A finger switches a toy quadcopter on, and stops its rotors, through this piece, which also shows the glow of a red lamp on the circuit board below. Heights count from the board's top face: a tactile switch has a round plunger 3.5 mm across that ends at 7 mm, its body ends at 3.5 mm, and it moves 0.25 mm under 1.6 N. The lid above has a 7.7 mm hole on the same axis, with its underside at 6.95 mm and its outside at 8.1 mm. The piece must stay in place when the craft is dropped or turned over, and it goes onto the board before the lid closes. Yearly need: 100,000.

The lamp sits under the button, so red translucent ABS lets the whole face light up without a separate window. It is moulded, parted under the flange, with the gate on the flange's hidden rim.

The face is about 7.2 mm across, which leaves 0.25 mm all round in the hole. It ends at 8 mm, 0.1 mm below the lid's surface, so a flat object in the pocket does not press it.

A flange of 8.8 mm cannot pass the 7.7 mm hole. It lies 0.4 mm under the lid, so the switch's own spring sets the height and the lid never preloads it.

Below, an eight-sided socket 3.42 mm across flats grips the 3.5 mm plunger. Only the flats are crushed, so the socket holds without being stretched all round. A widened mouth guides the plunger in.

The part in build123d (millimetres):

```python
"""Button. The board's top face, from which the brief counts heights, lies at z = 18.6."""

import functools
import math
from collections import namedtuple
from build123d import *

WALL = 1
RIDGE_Z = 26.7
LID_WALL = 1.15
BUTTON_D = 7.2
BUTTON_CRUSH = 0.08
BUTTON_FLANGE_D, BUTTON_FLANGE_Z = 8.8, RIDGE_Z - LID_WALL - 0.4  # under the lid
Z_BOARD, BOARD_T = 17.8, 0.8
SWITCH_H = 7
PLUNGER_D = 3.5
Z_PARTS = Z_BOARD + BOARD_T
Via = namedtuple("Via", "x y")


def outline(points, plane=Plane.XY):
    """A closed sketch through points: (x, y) is a corner, (x, y, r) a rounded one, Via(x, y) lies on an arc between its neighbours."""
    path = []
    if sum(a[0] * b[1] - a[1] * b[0] for a, b in zip(points, [*points[1:], points[0]])) < 0:
        points = points[::-1]
    for before, point, after in zip([points[-1], *points], points, [*points[1:], points[0]]):
        if len(point) == 2:
            path.append(point)
            continue
        corner = Vector(point[:2])
        back, on = ((Vector(p[:2]) - corner).normalized() for p in (before, after))
        half = math.radians(back.get_angle(on)) / 2
        middle = corner + (back + on).normalized() * point[2] * (1 / math.sin(half) - 1)
        start, end = (corner + way * point[2] / math.tan(half) for way in (back, on))
        path += [(start.X, start.Y), Via(middle.X, middle.Y), (end.X, end.Y)]
    with BuildSketch(plane) as sketch:
        with BuildLine():
            for before, point, after in zip([path[-1], *path], path, [*path[1:], path[0]]):
                if isinstance(point, Via):
                    ThreePointArc(before, tuple(point), after)
                elif not isinstance(after, Via):
                    Line(point, after)
        make_face()
    return sketch.sketch.face()


def turned(points, blends=()):
    """A solid of revolution about z from a profile of (radius, height) points; blends: (point, radius) for corners beside arcs."""
    with BuildPart() as part:
        with BuildSketch(Plane.XZ) as profile:
            add(outline(points))
            for point, radius in blends:
                fillet(profile.vertices().sort_by_distance(point)[0], radius)
        revolve(axis=Axis.Z)
    return part.part


@functools.cache
def make_button():
    top, r, socket = Z_PARTS + SWITCH_H + WALL, BUTTON_D / 2, (PLUNGER_D - BUTTON_CRUSH) / 2
    seat, flange = top - WALL, BUTTON_FLANGE_Z
    with BuildPart() as button:  # translucent, lit from below; pressed on the plunger by eight flats, and kept by its flange under the lid
        add(turned([(0, top), (r - 0.25, top), (r - 0.03, top - 0.2), (r, flange), (BUTTON_FLANGE_D / 2, flange), (BUTTON_FLANGE_D / 2, flange - WALL), (socket + WALL + 0.2, flange - WALL),
                    (socket + WALL + 0.15, seat - 2), (socket + 0.3, seat - 2), (socket - 0.1, seat - 1.6), (0, seat - 1.6)]))
        with BuildSketch(Plane.XY.offset(seat)):
            RegularPolygon(socket, 8, major_radius=False)
        extrude(amount=-2, mode=Mode.SUBTRACT)
    return button.part


result = make_button()
```
